Above the lower skirts of a mobile robot's base, the right side is set back, and this panel closes it against dust and splashes. Distances run outward from the base's middle line, rearward from its centre and up from the ground. A ledge lies at 525 mm and the deck's frame at 812. A rim hangs from that frame down to 780, its inner face 522 mm out. Two posts have their outer faces at 468 mm out, with M5 threads at −85 and 355, 540 and 795 mm up. The front panel's edge lies inside this one, with M4 nuts at −515, 545 and 735 mm up. At 410 mm rearward the body widens to a skirt whose inner face is 524 mm out. Operators reach a pendant through an opening from the front edge back to −141, between 565 and 710 mm up. It carries no load but knocks; 100 are made a year.

This is a cover that gets leaned on and knocked, so I use 2 mm DC01, laser-cut, folded and powder coated. No press tool is needed.

The rear fold does two jobs. The sheet runs along the posts and then turns outward at the rear to 523.5 mm, which closes the step to the wider body and stiffens that end. It is 286 mm high and leaves 0.5 mm free above the ledge and below the deck's frame, so that no paint is scraped. The panel goes in from the side before the deck's frame is put on, because its top stands 31.5 mm above the rim's lower edge. Left open, these two slits and the 0.5 mm one at the skirt let in dust and splashes, so all three are closed from outside with a bead of neutral-curing sealant once the neighbours are on. The upper one is reached from below, through the 52 mm between this panel and the rim. Whoever takes off the panel, the deck's frame or the skirt later has to cut the bead and lay a new one.

The pendant's opening is cut out through the front edge. That leaves two tongues, one above and one below. Each is tied to the front panel by an M4 screw through a 4.5 mm hole, which holds its front end. As a flat strip, the lower one is too weak to lean on. It is 39.5 mm high and 374 mm long from that screw to the opening's rear end, so 200 N at its middle gives 200 × 374 / 8 = 9350 N mm even with stiff ends. Over 39.5 × 2² / 6 = 26.3 mm³ that is 355 MPa, and DC01 yields at 280 at the most. So the panel has a 20 mm lip, folded outward along its foot to 488 mm out, from the front edge to 400 mm rearward. That raises the section to 175 mm³, counting that such an angle bends askew. Even if the ends are free to turn, 200 × 374 / 4 = 18700 N mm then gives 107 MPa, and the softest DC01 bears 140. The lip stops 10 mm short of the rear fold, to leave room for the folding tools. A slot at its end, 2 mm wide and 5 mm high, keeps the sheet from tearing there, and is filled with the same sealant. Four 5.5 mm holes take the M5 screws into the posts.

The part in FreeCAD (millimetres):

```python
"""Right band."""

import FreeCAD as App
import Part
from FreeCAD import Vector

X, Y, Z = Vector(1, 0, 0), Vector(0, 1, 0), Vector(0, 0, 1)
CLEAR = {3: 3.4, 4: 4.5, 5: 5.5, 6: 6.6, 8: 9, 10: 11, 12: 13.5, 16: 17.5}

WIDTH = 1060
LEDGE_Z = 525
DECK_Z = 825
DECK_FRAME = 10
DECK_COVER = 3
SHEET = 2
FRAME_Z = DECK_Z - DECK_COVER - DECK_FRAME
SKIRT_X = WIDTH / 2 - 4
TOWER_Y = 410
BAND_X = 470
BAND_BEVEL = (383, -530)
NICHE_Y = -141
NICHE_Z = (565, 710)
POST_PITCH = 30
BAND_SCREW_Z = (540, 795)
BAND_LAP = 30
BAND_POST_Y = (-100, 340)
LIP = 20  # over the fold
LIP_END = 400
RELIEF = (2, 5)  # width and height of the slot at the lip's end


def holes(places, d, depth):
    """Drills through the band's upright sheet, from its outer face at places (y, z)."""
    return [Part.makeCylinder(d / 2, depth + 2, Vector(-BAND_X - 1, y, z), X) for y, z in places]


def block(x0, x1, y0, y1, z0, z1):
    return Part.makeBox(x1 - x0, y1 - y0, z1 - z0, Vector(x0, y0, z0))


def strip(start, corner, end, t):
    """The section of a sheet with one square fold along its middle line; the inside radius is t."""
    u = (start - corner).normalize()
    v = (end - corner).normalize()
    centre = corner + (u + v) * (1.5 * t)
    middle = (u + v).normalize()
    outer = [centre - v * (2 * t), centre - middle * (2 * t), centre - u * (2 * t)]
    inner = [centre - u * t, centre - middle * t, centre - v * t]
    start_out, start_in = start - v * (t / 2), start + v * (t / 2)
    end_out, end_in = end - u * (t / 2), end + u * (t / 2)
    edges = [
        Part.LineSegment(start_out, outer[0]).toShape(),
        Part.Arc(*outer).toShape(),
        Part.LineSegment(outer[2], end_out).toShape(),
        Part.LineSegment(end_out, end_in).toShape(),
        Part.LineSegment(end_in, inner[0]).toShape(),
        Part.Arc(*inner).toShape(),
        Part.LineSegment(inner[2], start_in).toShape(),
        Part.LineSegment(start_in, start_out).toShape(),
    ]
    return Part.Face(Part.Wire(edges))


band_screws = [(y + POST_PITCH / 2, z) for y in BAND_POST_Y for z in BAND_SCREW_Z]
# Where a side band laps over the front band
lap_screws = [(BAND_BEVEL[1] + BAND_LAP / 2, z) for z in (545, 735)]

BAND_FROM, BAND_HIGH = LEDGE_Z + 0.5, FRAME_Z - LEDGE_Z - 1  # sealant closes the slits above and below
LIP_FROM, FOLD_TOP = BAND_BEVEL[1] + 0.5, BAND_FROM + RELIEF[1]

x, y = SHEET / 2 - BAND_X, TOWER_Y + SHEET / 2
band = strip(
    Vector(x, LIP_FROM, BAND_FROM),
    Vector(x, y, BAND_FROM),
    Vector(-(SKIRT_X - SHEET - 0.5), y, BAND_FROM),
    SHEET,
).extrude(Z * BAND_HIGH)
band = band.cut(holes(band_screws, CLEAR[5], SHEET) + holes(lap_screws, CLEAR[4], SHEET))

band = band.cut(block(-BAND_X - 1, -BAND_X + 5, BAND_BEVEL[1] - 1, NICHE_Y, *NICHE_Z))
# The foot gives way to a folded lip, which stiffens the tongue under the opening
band = band.cut(block(-BAND_X - 1, -BAND_X + 5, LIP_FROM - 1, LIP_END + RELIEF[0], BAND_FROM - 1, FOLD_TOP))
z = BAND_FROM + SHEET / 2
lip = strip(
    Vector(SHEET - BAND_X - LIP, LIP_FROM, z),
    Vector(x, LIP_FROM, z),
    Vector(x, LIP_FROM, FOLD_TOP),
    SHEET,
).extrude(Y * (LIP_END - LIP_FROM))

result = band.fuse(lip).removeSplitter()
Part.show(result)
```
